The dry housing of a pool robot, open on top, for 2 m of water (20 kPa). UL 94 V-0; 12,000 a year.

Datum: middle of the tub's floor; x lengthwise, z up.
- Two gearmotors inside, 45 mm across, flanges at x ±134, axes at z 86; pilot 18 x 2 mm, four M4 on a 38 mm circle, screwed from outside under 9 mm sealing washers. Their 8 mm shafts leave at both ends.
- Battery 206 x 68 x 38 mm, lying at the bottom. Its clamp screws on at (±110.5, ±29), z 35.
- Switch M16 at x 118 and socket M12 at x -118, facing down; hexagon flanges 22 and 18 mm, 3 mm thick. Finger funnels under them end at z 9.85.
- Cover at z 114 with a 3.5 mm sealing cord on a 280 x 92.6 mm path, corners 15 mm. Screws 3.5 mm at x 0, ±62, ±124, y ±53.6, and at (±147.4, ±28).
- Four floor cups, 9 mm, at (±92, ±28), screwed from below.
- Free room: x ±173 (±154.8 round the shafts), y ±58.8.

PC-ABS V0 meets the fire rule, and injection moulding forms bosses, posts and seats in one piece. Walls are 3.4 mm. Ribs run down the long sides from the cover's screws, 62 mm apart; between them 20 kPa gives 0.5 × 0.02 × (62 / 3.4)² = 3.3 MPa. The floor has no ribs and spans 79.6 mm, which gives 0.5 × 0.02 × (79.6 / 3.4)² = 5.5 MPa, about a tenth of the stress at which PC-ABS yields.

Each shaft passes a boss with a 22 mm seat for two 8 x 22 x 7 lip seals. The seat has no draft, since a taper would loosen a seal, and a slide forms it. Its shoulder has an 18.1 mm bore that centres the motor's pilot. The inside wall is drafted, so two upright lands seat each motor square.

The top flange has a groove of 4.6 x 2.6 mm, which squeezes the cord by 26 %.

Switch and socket drop into hexagon pockets that keep them from turning, and each has an O-ring groove in the floor beneath. The floor lies 10 mm up, just clear of the funnels, on four feet of 8.4 mm that enter the cups. Low ribs locate the battery, and four posts take its clamp.

The model, in build123d:

```python
"""Motor box. Heights count from 21 mm under the tub's floor: the brief's z 0 is z 21 here."""

import functools
import math
from build123d import *

SIDES = (1, -1)
CORNERS = [(a, b) for a in SIDES for b in SIDES]
UP = (0, 0, 1)
DOWN = (0, 0, -1)
DRAFT = 0.6  # the draft of a moulded face where no other is given, in degrees
SLOPE = math.tan(math.radians(DRAFT))
CORNER_R = 1.5
ROOT_R = 0.8
MEDIUM_PILOT = 2.8
MEDIUM_BOSS = 8
M4_CLEAR = 4.5
MOTOR_Z = 107
FLOOR_Z = 18
FLOOR_T = 3
WELL_X = 118
BOX_Z, BOX_TOP, BOX_WALL, BOX_X, BOX_Y, BOX_CORNER_R = 31, 135, 3.4, 133.5, 39.8, 9  # BOX_X and BOX_Y: the room, at its floor
BOX_FLOOR = BOX_Z + BOX_WALL
BOX_FEET = [(a * 92, b * 28) for a, b in CORNERS]
GASKET_X = 140
GASKET_Y = 46.3
GASKET_R = 15
GASKET_GROOVE_W = 4.6
GASKET_GROOVE_H = 2.6
COVER_X = 152
COVER_Y = 58
COVER_STATIONS = (62, 124)
COVER_SCREWS = [(x, s * 53.6) for x in (0, *[a * x for x in COVER_STATIONS for a in SIDES]) for s in SIDES] + [(a * 147.4, b * 28) for a, b in CORNERS]
MOTOR_PILOT_D = 18
MOTOR_PCD = 38
SEAL_D = 22
SEAL_BOSS_D = 28
SEAL_BOSS_H = 18
SEAL_SHOULDER = 2.5
SEAL_LEAD = 1.2
PILOT_BORE = MOTOR_PILOT_D + 0.1
MOTOR_FACE_X = 134
MOTOR_PAD_T = 4.3
GEARBOX_D = 45
PACK_X = 103
PACK_Y = 34
CLAMP_SCREW_X = 110.5
CLAMP_SCREW_Y = 29
CLAMP_SEAT_Z = 56
SWITCH_D = 16
SOCKET_D = 12
PANEL_FLANGE = 6
PANEL_FLANGE_T = 3
PANEL_GROOVE_W = 2.1
PANEL_GROOVE_H = 1.15


def facing(at, way):
    """A work plane whose x lies level."""
    return Plane(at, x_dir=(0, 1, 0) if abs(way[0]) > 0.9 else (1, 0, 0), z_dir=way)


def peg(at, way, d, length, draft=DRAFT, mode=Mode.ADD):
    """A round boss that starts d across and narrows by its draft."""
    with Locations(facing(at, way)):
        foot = (Align.CENTER, Align.CENTER, Align.MIN)
        if draft:
            Cone(d / 2, d / 2 - length * math.tan(math.radians(draft)), length, align=foot, mode=mode)
        else:
            Cylinder(d / 2, length, align=foot, mode=mode)


def hole(at, way, d, length, draft=0):
    peg(at, way, d, length, draft, Mode.SUBTRACT)


def pilot(at, way, d, length):
    """The tapered hole in which a screw forms its thread; it is d across some 6 deep."""
    hole(at, way, d + 12 * SLOPE, length, DRAFT)


def drafted(outline, at, way, length, angle=DRAFT, mode=Mode.ADD):
    """An outline set down at a point and drawn out along way; it narrows by its draft."""
    with BuildPart() as feature:
        extrude(outline, length, dir=UP)
        if angle:
            draft(feature.faces().sort_by(Axis.Z)[1:-1], Plane.XY, angle)
    add(feature.part.moved(Location(facing(at, way))), mode=mode)


def pad(at, way, w, h, length, r=0, draft=DRAFT, mode=Mode.ADD):
    """A rib or block, w by h with corners r, that narrows by its draft."""
    with BuildSketch() as outline:
        RectangleRounded(w, h, r) if r else Rectangle(w, h)
    drafted(outline.sketch, at, way, length, draft, mode)


def pocket(at, way, w, h, length, r=0, draft=DRAFT):
    pad(at, way, w, h, length, r, draft, Mode.SUBTRACT)


def inside_corners(part, where=lambda middle: True):
    """The sharp inside edges of the piece being built, chosen by where their middle lies."""
    sides = {}
    for face in part.faces():
        for edge in face.edges():
            sides.setdefault(edge, []).append((edge, face))
    corners = ShapeList()
    for (edge, first), (_, second) in (pair for pair in sides.values() if len(pair) == 2):
        if where(middle := edge @ 0.5) and first.normal_at(middle).cross(second.normal_at(middle)).dot(edge % 0.5) < -0.5:
            corners.append(edge)
    return corners


def level(value, *levels):
    return any(abs(value - other) < 0.01 for other in levels)


def polar(radius, count, start=0):
    return [(radius * math.cos(a := math.radians(start + 360 * k / count)), radius * math.sin(a)) for k in range(count)]


def hexagon(across, turn=0):
    with BuildSketch() as outline:
        RegularPolygon(across / 2, 6, major_radius=False, rotation=turn)
    return outline.sketch


MOTOR_SCREWS = polar(MOTOR_PCD / 2, 4, 45)


def gasket_outline(grow):
    return 2 * (GASKET_X + grow), 2 * (GASKET_Y + grow), GASKET_R + grow


def ring_wall(z, way, inner, outer, height, mode=Mode.ADD):
    """A wall or groove that follows the gasket."""
    with BuildSketch(Plane.XY.offset(z)) as ring:
        RectangleRounded(*gasket_outline(outer))
        RectangleRounded(*gasket_outline(inner), mode=Mode.SUBTRACT)
    extrude(ring.sketch, height, dir=way, mode=mode)


def seal_bore(at, way):
    """The seat of two shaft seals, 22 H8 and without draft, with its lead-in. They stop on a shoulder, whose bore centres the motor."""
    hole(at, way, SEAL_D, SEAL_BOSS_H - SEAL_SHOULDER)
    hole(at, way, SEAL_D + 2 * SEAL_LEAD * math.tan(math.radians(30)), SEAL_LEAD, 30)
    hole(at, way, PILOT_BORE, SEAL_BOSS_H)


@functools.cache
def make_motor_box():
    height, plate = BOX_TOP - BOX_FLOOR, BOX_TOP - GASKET_GROOVE_H
    spread, underside = height * SLOPE, plate - BOX_WALL
    with BuildPart() as part:
        pad((0, 0, plate), DOWN, 2 * (BOX_X + BOX_WALL + spread), 2 * (BOX_Y + BOX_WALL + spread), plate - BOX_Z, BOX_CORNER_R + BOX_WALL)
        fillet(part.edges().group_by(Axis.Z)[0], CORNER_R)
        pad((0, 0, plate), DOWN, 2 * COVER_X, 2 * COVER_Y, BOX_WALL, 22)
        fillet(inside_corners(part), CORNER_R)
        w, l, r = gasket_outline(GASKET_GROOVE_W / 2 + 1.8)
        pad((0, 0, plate), UP, w, l, GASKET_GROOVE_H, r)
        for x, y in COVER_SCREWS:
            peg((x, y, plate), UP, MEDIUM_BOSS, GASKET_GROOVE_H)
            peg((x, y, underside), DOWN, MEDIUM_BOSS, 7)
            if abs(x) < BOX_X:  # a rib runs down from each boss
                pad((x, math.copysign(BOX_Y + 6.5, y), underside), DOWN, 2.9, 10, 75)
            pilot((x, y, BOX_TOP), DOWN, MEDIUM_PILOT, 11.2)
        ring_wall(BOX_TOP, DOWN, -GASKET_GROOVE_W / 2, GASKET_GROOVE_W / 2, GASKET_GROOVE_H, Mode.SUBTRACT)
        for s in SIDES:
            out, face = (s, 0, 0), (s * MOTOR_FACE_X, 0, MOTOR_Z)
            pad(face, out, GEARBOX_D - 6, GEARBOX_D - 1, MOTOR_PAD_T, 3, draft=0)
            peg(face, out, SEAL_BOSS_D + 0.4, SEAL_BOSS_H)
        pocket((0, 0, BOX_TOP), DOWN, 2 * (BOX_X + spread), 2 * (BOX_Y + spread), height, BOX_CORNER_R)
        fillet(inside_corners(part, lambda p: level(p.Z, BOX_FLOOR)), CORNER_R)
        for s in SIDES:
            out = (s, 0, 0)
            for y in SIDES:  # two upright lands seat the motor square on the drafted wall
                pad((s * MOTOR_FACE_X, y * MOTOR_SCREWS[0][0], MOTOR_Z - 6), out, 6.5, GEARBOX_D + 1, 2, draft=0)
            seal_bore((s * (MOTOR_FACE_X + SEAL_BOSS_H), 0, MOTOR_Z), (-s, 0, 0))
            for y, z in MOTOR_SCREWS:
                hole((s * MOTOR_FACE_X, y, MOTOR_Z + z), out, M4_CLEAR, MOTOR_PAD_T)
        for s, d in zip(SIDES, (SWITCH_D, SOCKET_D)):  # a hexagon keeps switch and socket from turning; they seat on the floor, with their O-ring in a groove
            floor = (s * WELL_X, 0, BOX_FLOOR)
            drafted(hexagon(d + PANEL_FLANGE + 5, 90), floor, UP, PANEL_FLANGE_T)
            drafted(hexagon(d + PANEL_FLANGE + 0.3, 90), (*floor[:2], BOX_FLOOR + PANEL_FLANGE_T), DOWN, PANEL_FLANGE_T, mode=Mode.SUBTRACT)
            hole(floor, DOWN, d + 2 * PANEL_GROOVE_W, PANEL_GROOVE_H)
            hole(floor, DOWN, d + 0.2, BOX_WALL)
        for at in BOX_FEET:
            peg((*at, BOX_Z), DOWN, MEDIUM_BOSS + 0.4, BOX_Z - FLOOR_Z - FLOOR_T)
            pilot((*at, FLOOR_Z + FLOOR_T), UP, MEDIUM_PILOT, 10.8)
        for a, b in CORNERS:
            peg((a * CLAMP_SCREW_X, b * CLAMP_SCREW_Y, BOX_FLOOR), UP, MEDIUM_BOSS + 0.4, CLAMP_SEAT_Z - BOX_FLOOR)
            pilot((a * CLAMP_SCREW_X, b * CLAMP_SCREW_Y, CLAMP_SEAT_Z), DOWN, MEDIUM_PILOT, CLAMP_SEAT_Z - BOX_FLOOR)
            pad((a * 70, b * (PACK_Y + 4.3), BOX_FLOOR), UP, 2.2, 8, 20)  # ribs that locate the battery
            pad((a * (PACK_X + 2.3), b * 18, BOX_FLOOR), UP, 4, 2.2, 14)
        fillet(inside_corners(part, lambda p: 0 < abs(p.Y) - BOX_Y - BOX_WALL < spread and CLAMP_SEAT_Z < p.Z < MOTOR_Z), ROOT_R)  # the outside ribs
    return part.part


result = make_motor_box()
```
